We need the long member that sets the height of a welding machine's clamping tip. Heights are from its lower end. It is gripped by a slit clamp 148 mm long, bored for 75 mm, and must shift at least 250 mm through it. From below it takes a shank of 54.7 mm with two grooves, 11 mm wide and 51 mm across at the bottom, centred at 58 and 206 mm. You must lock that shank; allow 8 mm above the upper groove's centre for whatever locks it. A collar 60 mm high, carrying the torch, is clamped round it at 130 mm. On top sits a cap with four M5 screws on a 65 mm circle.

It carries 1.9 kN endwise. The tip can hang 680 mm below the clamp and should give less than 0.1 mm under 100 N sideways. 150 a year.

Both surfaces have to be accurate: the outside for the clamp, the bore for the shank. Tube can be ordered honed inside and ground outside, so the part is only sawn, drilled and tapped. It is 75 mm outside and 55 mm inside, in S235.

Endwise stress is under 1 MPa; sideways stiffness sets the section. With 1.1 million mm⁴, 100 N at 680 mm moves the tip about 0.05 mm.

Length follows from the travel. At 660 mm, less 214 mm up to the top of the locking screws and 148 mm of clamp, 298 mm is left.

At each groove there are two M10 threads, 150 degrees apart. Their screws push the shank against the opposite wall, so it sits on three points and can't rock in its play. The 10 mm wall gives them full threads, and also takes the cap's M5 holes, 14 mm deep.

CAD program (build123d, mm):

```python
"""Quill."""

import math
from functools import cache
from build123d import *

X = Vector(1, 0, 0)
Z = Vector(0, 0, 1)
PITCH = {3: 0.5, 4: 0.7, 5: 0.8, 6: 1, 8: 1.25, 10: 1.5, 12: 1.75, 16: 2}  # ISO 261 coarse threads
LEAD_IN = 0.5
QUILL_D, QUILL_BORE, QUILL_Z, QUILL_L = 75, 55, 1100, 660
CAP_PCD = 65
SET_SCREW_Z = (1158, 1306)
SET_SCREW_ANGLES = (0, 150)


def circle(d, count, phase=0):
    turns = [math.radians(phase + k * 360 / count) for k in range(count)]
    return [(d / 2 * math.cos(a), d / 2 * math.sin(a)) for a in turns]


def level(points, z, about=(0, 0)):
    return [(about[0] + x, about[1] + y, z) for x, y in points]


def revolved(points):
    """A body of revolution about z, from (radius, z) points."""
    with BuildSketch(Plane.XZ) as section:
        Polygon(*points, align=None)
    revolve(section.sketch, Axis.Z)


def steps(outside, bore=(), c=LEAD_IN):
    """The half section of a turned piece from (diameter, from, to) steps, with a chamfer on every outside corner."""
    points = [(d / 2, z) for d, z0, z1 in outside for z in (z0, z1)]
    inner = [(d / 2, z) for d, z0, z1 in bore for z in (z0, z1)]
    low, high = outside[0][1], outside[-1][2]
    if not inner or inner[0][1] > low:
        inner = [(0, low), (0, inner[0][1] if inner else high)] + inner
    if inner[-1][1] < high:
        inner += [(0, inner[-1][1]), (0, high)]
    ring = [Vector(p) for p in points + inner[::-1]]
    section = []
    for a, p, b in zip(ring[-1:] + ring, ring, ring[1:] + ring[:1]):
        convex = p.X > 0 and (p - a).cross(b - p).Z > 0 and min((p - a).length, (b - p).length) > 1.5 * c
        section += [p + (a - p).normalized() * c, p + (b - p).normalized() * c] if convex and c else [p]
    return [(p.X, p.Y) for p in section]


def turned(outside, bore=(), c=LEAD_IN):
    revolved(steps(outside, bore, c))


def sink(points, into, profile):
    """Cuts a round hole of (radius, depth) points at each place."""
    with BuildSketch(Plane.XZ) as section:
        Polygon((0, profile[0][1]), *profile, *([(0, profile[-1][1])] if profile[-1][0] else []), align=None)
    cutter = revolve(section.sketch, Axis.Z, mode=Mode.PRIVATE)
    with Locations(*[Plane(p, z_dir=into) for p in points]):
        add(cutter, mode=Mode.SUBTRACT)


def drill_point(d, depth):
    return [(0, depth + d / 2 / math.tan(math.radians(59)))]


def tap(points, into, d, depth, blind=True, pitch=0):
    """A tapped hole; a blind one is drilled three pitches deeper than its thread."""
    pitch = pitch or PITCH[d]
    core, floor = d - pitch, depth + 3 * pitch
    sink(points, into, [(d / 2, 0), (d / 2, depth)] + ([(core / 2, depth), (core / 2, floor)] + drill_point(core, floor) if blind else []))


@cache
def make_quill():
    with BuildPart() as quill:
        turned([(QUILL_D, 0, QUILL_L)], [(QUILL_BORE, 0, QUILL_L)], 0)
        tap(level(circle(CAP_PCD, 4), QUILL_L), -Z, 5, 14)
        for angle in SET_SCREW_ANGLES:
            out = X.rotate(Axis.Z, angle)
            tap([out * (QUILL_D / 2) + Z * (z - QUILL_Z) for z in SET_SCREW_Z], -out, 10, 12, blind=False)
    return quill.part


result = make_quill()
```
